At the top of a welded column, a removable plate carries the lift's ball screw and motor. The part wanted here is the fixed seat under it. Take the screw's axis as datum, y towards the column's back. The side walls are 154 mm apart, and the front and back walls' outer faces lie at y = 37 and 160. The removable plate has M10 screws at x = ±55, y = 72 and 122, reaching 15.5 mm down, and 8 mm dowels at (-55, 97) and (30, 72). If the lift drives down onto an obstacle, the front screws each pull up with about 8,500 N. Motor cables rise at (-14, 100) through a 28 mm way. Yearly need: 60.

Threads set the thickness. The 8,500 N alone would need under 3 mm of thread in S235. But an M10 screw of class 8.8 is tightened to some 27,000 N, and for that the usual rule wants more than one diameter of thread; 20 mm plate holds the whole 15.5 mm of its reach. I cut S235 by laser to 154 by 123 mm, so that it rests on the front and back walls and fills the whole width between the side walls. It has no play to drop in between these, so they are set against its edges; all four walls are welded to it.

The four M10 threads run right through, which makes them easy to clean after welding. The two 8 mm dowel holes stop at 12 mm: a dowel that worked loose would otherwise fall into the closed column. They put the removable plate, and with it the screw, back in the same place after service.

A 28 mm hole passes the cables. It lies between the screws and clear of both dowels.

The model, in CadQuery:

```python
"""Column cap."""

import cadquery as cq

COLUMN_W = 170
COLUMN_WALL = 8
PLATE_T = 20
COLUMN_IN = COLUMN_W - 2 * COLUMN_WALL
FRONT_WALL_Y = 37
BACK_WALL_Y = 152
DOWEL_DEPTH = 12
RISER = (-14, 100)
RISER_D = 28


def dowel_hole(d):
    """Blind, so that no dowel can drop out; the drill goes 0.5 past the reamer."""
    drill_d = d - 0.2
    drill_depth = DOWEL_DEPTH + 0.5
    return (
        cq.Workplane("XZ")
        .polyline([
            (0, 0),
            (d / 2, 0),
            (d / 2, -DOWEL_DEPTH),
            (drill_d / 2, -DOWEL_DEPTH),
            (drill_d / 2, -drill_depth),
            (0, -drill_depth - 0.3 * drill_d),
        ])
        .close()
        .revolve(360, (0, 0, 0), (0, 1, 0))
    )


TOP_PLATE_HOLES = [(x, y) for x in (-55, 55) for y in (72, 122)]
TOP_PLATE_DOWELS = [(-55, 97, 0), (30, 72, 0)]

cap = (
    cq.Workplane("XY")
    .box(COLUMN_IN, BACK_WALL_Y + COLUMN_WALL - FRONT_WALL_Y, PLATE_T, centered=(True, False, False))
    .translate((0, FRONT_WALL_Y, -PLATE_T))
    .faces(">Z")
    .workplane(origin=(0, 0, 0))
    .pushPoints([RISER])
    .hole(RISER_D)
    .faces(">Z")
    .workplane(origin=(0, 0, 0))
    .pushPoints(TOP_PLATE_HOLES)
    .hole(10)
)
for point in TOP_PLATE_DOWELS:
    cap = cap.cut(dowel_hole(8).translate(point))

result = cap
```
